The driver of a radio-controlled stretcher carrier sees through a camera that must look over the casualty. This upright carries camera and antennas at one corner of the hull.

Heights are from the centre of its foot, an 88 mm square steel plate, 4 mm thick, that is bolted to the hull.
- The upright stands against the outer face of that plate.
- At +424 mm it carries a level head made of 40 mm square tube.
- Three cables, 5, 5 and 3 mm thick, come out of the hull through a 25 mm hole at height 0 and must reach the head under cover.
- Somebody will steady himself by it: 200 N at +444 mm.
- Rain gets in at the head, and must not stay.
- 30 are needed each year.

Cables under cover mean a hollow section, and a flat foot plate and a square head both suit square tube. I choose 40 x 40 x 2 mm S235: as wide as the head, so the joint welds all round, and with 36 mm inside for the three cables.

It is strong enough by a wide margin. Just above the foot plate the 200 N has a lever of 400 mm. That makes 80 N m, and with a section modulus of about 3540 mm³ the stress is 23 MPa.

The tube is sawn to 466 mm. It begins 42 mm below the foot's centre, just inside the plate's edge, so the weld runs along nearly the whole plate. One 25 mm hole in the wall that faces the plate lines up with the hull's cable hole. The lower end stays open, and water that comes down the tube runs out there.

CAD program (FreeCAD, mm):

```python
"""Mast. z = 0 is its lower end, 42 below the foot's centre, and +y faces the foot plate.

MAST_Z, MAST_TOP and FOOT_Z are heights above the ground.
"""

import FreeCAD as App
import Part
from FreeCAD import Vector

TUBE_H = 40
TUBE_WALL = 2
TUBE_R = 3
CONDUIT_D = 25
MAST_Z = 311
MAST_TOP = 777
FOOT_Z = 353


def rounded_bar(w, h, r, length):
    bar = Part.makeBox(w, h, length, Vector(-w / 2, -h / 2, 0))
    corners = [e for e in bar.Edges if abs(e.Vertexes[0].Z - e.Vertexes[1].Z) > length / 2]
    return bar.makeFillet(r, corners)


def tube(w, h, length):
    outer = rounded_bar(w, h, TUBE_R, length)
    inner = rounded_bar(w - 2 * TUBE_WALL, h - 2 * TUBE_WALL, TUBE_R - TUBE_WALL, length)
    return outer.cut(inner)


mast = tube(TUBE_H, TUBE_H, MAST_TOP - MAST_Z)
# cable way
mast = mast.cut(Part.makeCylinder(CONDUIT_D / 2, TUBE_H, Vector(0, 0, FOOT_Z - MAST_Z), Vector(0, 1, 0)))

result = mast
Part.show(result)
```
